This deck is the spine of a small quadcopter: it lies on the four arms, clamps them and carries the electronics.

- Datum: centre of the craft, x right, y forward. Arms leave at ±37 degrees from the x axis and need support to 30 mm out.
- M3 screws from below need a thread here at (0, 0), (±15.25, ±15.25) and (±22.6, ±11.8).
- M3 screws pass through to posts at x ±14.5, y 85.5, 26, -26 and -71.8.
- Boards also mount by M3 screws at (±10, ±10). Small radio boards and leads need fixing points fore and aft.
- Propeller discs of 63.5 mm radius turn about (±87.5, ±65.9); keep 4 mm clear.
- Each arm brings 1.4 N m in flight and 7.9 N m in a knock. A 150 g camera rides at the nose.
- Light, for outdoor use; 5,000 a year.

Thin sheet has to hold threads here. In 1.5 mm an M3 screw finds three turns, so the nine threaded places are 4.2 mm holes for hardened self-clinching nuts. The other M3 holes are 3.2 mm.

The deck is 7075-T6, drilled and routed: strong enough to clamp the arms at 1.5 mm, with no form tool to pay for. It is 36 mm wide, which leaves 5.9 mm to the propellers. Only at the arms does it widen into lobes, to support them out to 30 mm.

Windows take out weight and leave ribs between the posts; the middle rib in the front bay is 5.2 mm wide. No inside corner is tighter than 1.1 mm, so a 2 mm cutter does them all. Two tie slots, four 2.2 mm holes and a set of 3 mm holes fix small boards and leads.

The part in CadQuery (millimetres):

```python
"""Lower deck."""

import cadquery as cq

PLATE_T = 1.5
M3_CLEAR = 3.2
M2_CLEAR = 2.2
SPARE_HOLE = 3  # for cable ties
NUT_HOLE = 4.2
CORNER = 1.1  # the least inside radius, for a 2 mm cutter
STACK = 30.5  # flight controller standard, 30.5 x 30.5, M3; the boards' long screws take the place of these four
SMALL_STACK = 20  # flight controller standard, 20 x 20, M3
CLAMP_X, CLAMP_Y = 22.6, 11.8
POST_X = 14.5
FRONT_Y, MIDDLE_Y, REAR_Y = 85.5, 26, -71.8
DECK_HALF_W = 18
WAIST_X = 16.3
LOBE_TIP = (28.8, 10.4, 5)
LOBE_Y, LOBE_BLEND = 29.4, 3
NOSE = [(DECK_HALF_W, 88.7, 1.2), (9.7, 90.8, 1.5), (7.9, 87.3, 1.2)]
NOSE_HOLES = [(0, 83.5), (0, 76.5)]
TAIL = [(0, -74.3, 16), (7, -72.2, 1.2), (10.5, -78.6, 1.5), (15.9, -78, 2), (DECK_HALF_W, -76.5, 2)]
DECK_FRONT_WINDOW = [(2.6, 48.6, 1.2), (9.6, 45.8, 1.5), (9.6, 50.3, 1.2), (6.4, 51, 2), (6.4, 59.3, 2), (8.9, 62.4, 1.2), (6.6, 68.5, 10), (4.9, 71.8, 1.2), (2.6, 71.8, CORNER)]
DECK_FRONT_WAISTED = [(0, 27.1, 15), (4.8, 27.7, CORNER), (0.7, 34.5, 9), (5.4, 42, CORNER), (0, 43.6, 10)]
DECK_REAR_WAISTED = [(0, -44.6, 10), (5.2, -43.3, CORNER), (0.6, -35.6, 10), (5.1, -28.1, CORNER), (0, -27.2, 12)]
DECK_TAIL_WINDOW = [(6.3, -66.8, CORNER), (0, -60.3, CORNER)]
DECK_STACK_WINDOW = [(0, 7, CORNER), (5.6, 13.5, CORNER)]
TIE_SLOT_X, TIE_SLOT_Y, TIE_SLOT_L, TIE_SLOT_W = 9.1, 34.1, 6.2, 2.2
FRONT_BOARD_X, FRONT_BOARD_YS = 13.8, (36.6, 62.3)
REAR_BOARD_X, REAR_BOARD_YS = 9, (-35.4, -62.1)
LEAD_HOLE, LEAD_HOLE_Y = 5, -52


def mirrored(corners):
    return [(-x, y, r) for x, y, r in reversed(corners)]


def symmetric(half):
    return half + mirrored([c for c in half if c[0]])


def profile(corners):
    """A polygon with each corner rounded to its radius."""
    points = [(x, y) for x, y, _ in corners]
    sketch = cq.Sketch().polygon(points + points[:1])
    for x, y, radius in corners:
        if radius:
            sketch = sketch.reset().vertices(cq.selectors.NearestToPointSelector((x, y, 0))).fillet(radius)
    return sketch.reset()


def pair(x, y):
    return [(-x, y), (x, y)]


def four(x, y):
    return pair(x, -y) + pair(x, y)


NUT_PLACES = [(0, 0)] + four(STACK / 2, STACK / 2) + four(CLAMP_X, CLAMP_Y)
FRONT_POSTS, MIDDLE_POSTS, REAR_POSTS = pair(POST_X, FRONT_Y), four(POST_X, MIDDLE_Y), pair(POST_X, REAR_Y)
POSTS = REAR_POSTS + MIDDLE_POSTS + FRONT_POSTS
SMALL_STACK_PLACES = four(SMALL_STACK / 2, SMALL_STACK / 2)
LOBES = [(LOBE_TIP[0], -LOBE_TIP[1], LOBE_TIP[2]), (WAIST_X, 0, LOBE_BLEND), LOBE_TIP]

outline = profile(symmetric([*TAIL, (DECK_HALF_W, -LOBE_Y, LOBE_BLEND), *LOBES, (DECK_HALF_W, LOBE_Y, LOBE_BLEND), *NOSE]))
windows = [profile(DECK_FRONT_WINDOW), profile(mirrored(DECK_FRONT_WINDOW))]
windows += [profile(symmetric(half)) for half in (DECK_FRONT_WAISTED, DECK_REAR_WAISTED, DECK_TAIL_WINDOW)]
stack_window = profile(symmetric(DECK_STACK_WINDOW))
windows += [stack_window.moved(cq.Location((0, 0, 0), (0, 0, 1), 90 * k)) for k in range(4)]

result = (
    cq.Workplane("XY")
    .placeSketch(outline)
    .extrude(PLATE_T)
    .cut(cq.Workplane("XY").placeSketch(*windows).extrude(PLATE_T))
    .pushPoints(pair(TIE_SLOT_X, TIE_SLOT_Y))
    .slot2D(TIE_SLOT_L, TIE_SLOT_W, 90)
    .cutBlind(PLATE_T)
    .pushPoints(NUT_PLACES)
    .circle(NUT_HOLE / 2)
    .cutBlind(PLATE_T)
    .pushPoints(POSTS + SMALL_STACK_PLACES)
    .circle(M3_CLEAR / 2)
    .cutBlind(PLATE_T)
    .pushPoints(NOSE_HOLES + [p for y in REAR_BOARD_YS for p in pair(REAR_BOARD_X, y)])
    .circle(SPARE_HOLE / 2)
    .cutBlind(PLATE_T)
    .pushPoints([p for y in FRONT_BOARD_YS for p in pair(FRONT_BOARD_X, y)])
    .circle(M2_CLEAR / 2)
    .cutBlind(PLATE_T)
    .pushPoints([(0, LEAD_HOLE_Y)])
    .circle(LEAD_HOLE / 2)
    .cutBlind(PLATE_T)
)
```
